Subject: perch for the satellite antenna

The antenna holds a compass, so it stands on four posts high above the drone's wiring. Design the plate between posts and antenna. It must not disturb either the compass or the radio signal.

Datum is the centre of the posts' top faces. The posts are 5.5 mm hexagons with M3 threads at x ±30, y ±30, and their screws have 5.5 mm heads. The antenna is 50 mm across, 14 mm high and weighs 35 g. It is taped down flat with its centre at y -25. The canopy's inner roof is 19.8 mm above the posts' tops at its lowest point over the antenna.

The space is dry but hot in summer, and the rotors shake it. 3,000 a year.

Metal near the compass and under the antenna is best avoided, and 35 g needs little strength. I rout the plate from 2 mm phenolic laminate, which doesn't conduct, is not magnetic and keeps its stiffness in the heat.

Plate and antenna together take 16 of the 19.8 mm under the roof. The plate is 70 x 90 mm with 6 mm corners. It is shifted 8 mm toward the antenna, so that it runs from y -53 to 37 and supports the whole base with 3 mm to spare. Four 3.4 mm holes match the posts. The two screw heads beside the antenna clear it by more than 2 mm, so it can be taped on or replaced with the plate in place.

The model, in FreeCAD:

```python
"""Antenna plate."""

import FreeCAD as App
import Part
from FreeCAD import Vector

CLEAR = {3: 3.4, 4: 4.5, 5: 5.5, 6: 6.6}
DECK_T = 2
POST_SCREWS = (60, 60)
PERCH = (70, 90)
PERCH_Y = -8


def grid(width, length, y=0):
    return [(i * width / 2, y + j * length / 2) for i in (-1, 1) for j in (-1, 1)]


width, length = PERCH
plate = Part.makeBox(width, length, DECK_T, Vector(-width / 2, PERCH_Y - length / 2, 0))
corners = [e for e in plate.Edges if e.BoundBox.ZLength > DECK_T / 2]
plate = plate.makeFillet(6, corners)

holes = [Part.makeCylinder(CLEAR[3] / 2, DECK_T + 2, Vector(x, y, -1)) for x, y in grid(*POST_SCREWS)]
plate = plate.cut(holes)

result = plate
Part.show(result)
```
